- Turns the valve disc of an oil motor in step with its orbiting star, one to one, up to 240 rpm in both directions.
- Datum: the link's front limit is 1 mm ahead of z = 0, where another shaft ends in a nose 10 mm across and 3 mm long. A loose stop, 14 mm across with a 6 mm bore, stands at z = 33.
- Star: splined hole up to z = 8, its axis circling 2.5 mm off the motor's axis.
- Disc: the same splined hole from z = 23 to 37, on the motor's axis.
- Splined hole: 12 teeth, module 2, 25°, spaces 4.8 mm on the 24 mm pitch circle, 25 mm inside, 29.6 mm outside.
- Between them a plate with a 34 mm bore.
- Load: only the friction of the valve faces, estimated at 20 N m.
- Leakage oil must get through to the space behind the disc.
- 8,000 a year.

There is little length here, so the link leans a lot. With heads centred at 3 and 28 mm, the angle is asin(2.5/25) = 5.7°. The load is light, so the heads can be short: 6 mm in the star and 8 mm in the disc.

Their teeth are strongly crowned, with a 14 mm radius that runs out into straight flanks. At the end of the wider head the lean shifts a flank by 0.40 mm. The crown gives 0.39 mm a side, and the backlash between 4.5 mm teeth and 4.8 mm spaces covers the rest.

The neck is 20 mm, below the roots, so the hob runs out freely and the link clears the 34 mm bore as it swings. A 6 mm hole through the middle carries the leakage oil. I turn it from 20MnCr5 bar, hob it and carburise it, because the flanks rub at every orbit. At 32 mm long it has 1 mm of play at each end, measured on the centreline. The lean takes 5 × tan 5.7° = 0.5 mm of that at the rim of the nose and 7 × tan 5.7° = 0.7 mm at the rim of the stop. About 0.5 mm and 0.3 mm are left, so the link stays free.

The part in CadQuery (millimetres):

```python
"""Valve drive."""

from math import acos, cos, degrees, radians, sin, tan
import cadquery as cq

TEETH, MODULE, PRESSURE_ANGLE, SHIFT = 12, 2, 25, 1
TOOTH_W = 4.5
TIP_D = 29
MAJOR_D = 29.6
ROOT_D = MODULE * (TEETH - 2.5 + 2 * SHIFT)
BARREL, RUN_OUT, RUN_OUT_L, BLEND_R = 0.35, 40, 4, 4
DRIVE_CROWN = (14, 1.75)
DRIVE_NECK_D = 20
DRIVE_BORE = 6
DRIVE_HEADS = [(3, 6), (28, 8)]


def polar(r, angle):
    return r * cos(radians(angle)), r * sin(radians(angle))


def flank(width, outer_d, inner_d):
    """Three points (radius, half angle) up the flank of a tooth that has this width on the pitch circle."""
    pitch_d, alpha = MODULE * TEETH, radians(PRESSURE_ANGLE)
    points = []
    for d in (inner_d, (inner_d + outer_d) / 2, outer_d):
        local = acos(pitch_d * cos(alpha) / d)
        points.append((d / 2, degrees(width / pitch_d + tan(alpha) - alpha - tan(local) + local)))
    return points


def barrel(middle, width):
    """Three points on the tips of one splined head."""
    return [(TIP_D / 2 - BARREL, middle - width / 2), (TIP_D / 2, middle), (TIP_D / 2 - BARREL, middle + width / 2)]


def neck(heads, neck_d):
    """The ends of the plain length between two heads."""
    run = ((TIP_D - neck_d) / 2 - BARREL) / tan(radians(RUN_OUT))
    return [(neck_d / 2, barrel(*heads[0])[2][1] + run), (neck_d / 2, barrel(*heads[1])[0][1] - run)]


def tooth_gap(middle, width, radius, arc):
    """One gap between crowned flanks: an arc at mid-width that runs out along its tangents."""
    sections = []
    for z in ((width / 2 + RUN_OUT_L) * k / 4 for k in range(-4, 5)):
        along = min(abs(z), arc)
        side = flank(TOOTH_W - along * (2 * abs(z) - along) / radius, MAJOR_D, ROOT_D)
        left, right = ([polar(r, way * (180 / TEETH - a)) for r, a in side] for way in (-1, 1))
        section = (
            cq.Workplane("XY", origin=(0, 0, middle + z))
            .moveTo(*left[0])
            .threePointArc(left[1], left[2])
            .threePointArc((MAJOR_D / 2, 0), right[2])
            .threePointArc(right[1], right[0])
            .threePointArc((ROOT_D / 2, 0), left[0])
            .close()
        )
        sections.append(section.val())
    return cq.Solid.makeLoft(sections)


def splined_link(heads, neck_d, crown):
    front, rear = (barrel(*head) for head in heads)
    neck_start, neck_end = neck(heads, neck_d)
    link = (
        cq.Workplane("XZ")
        .moveTo(*front[0])
        .threePointArc(front[1], front[2])
        .lineTo(*neck_start)
        .lineTo(*neck_end)
        .lineTo(*rear[0])
        .threePointArc(rear[1], rear[2])
        .lineTo(0, rear[2][1])
        .lineTo(0, front[0][1])
        .close()
        .revolve(360, (0, 0, 0), (0, 1, 0))
        .edges(cq.selectors.RadiusNthSelector(0))
        .fillet(BLEND_R)
    )
    for head in heads:
        gap = tooth_gap(*head, *crown)
        gaps = [
            gap.rotate(cq.Vector(0, 0, 0), cq.Vector(0, 0, 1), 360 * (k + 0.5) / TEETH)
            for k in range(TEETH)
        ]
        link = cq.Workplane(obj=link.val().cut(*gaps)).clean()
    return link


drive = (
    splined_link(DRIVE_HEADS, DRIVE_NECK_D, DRIVE_CROWN)
    .faces(">Z")
    .workplane()
    .hole(DRIVE_BORE)
)

result = drive
```
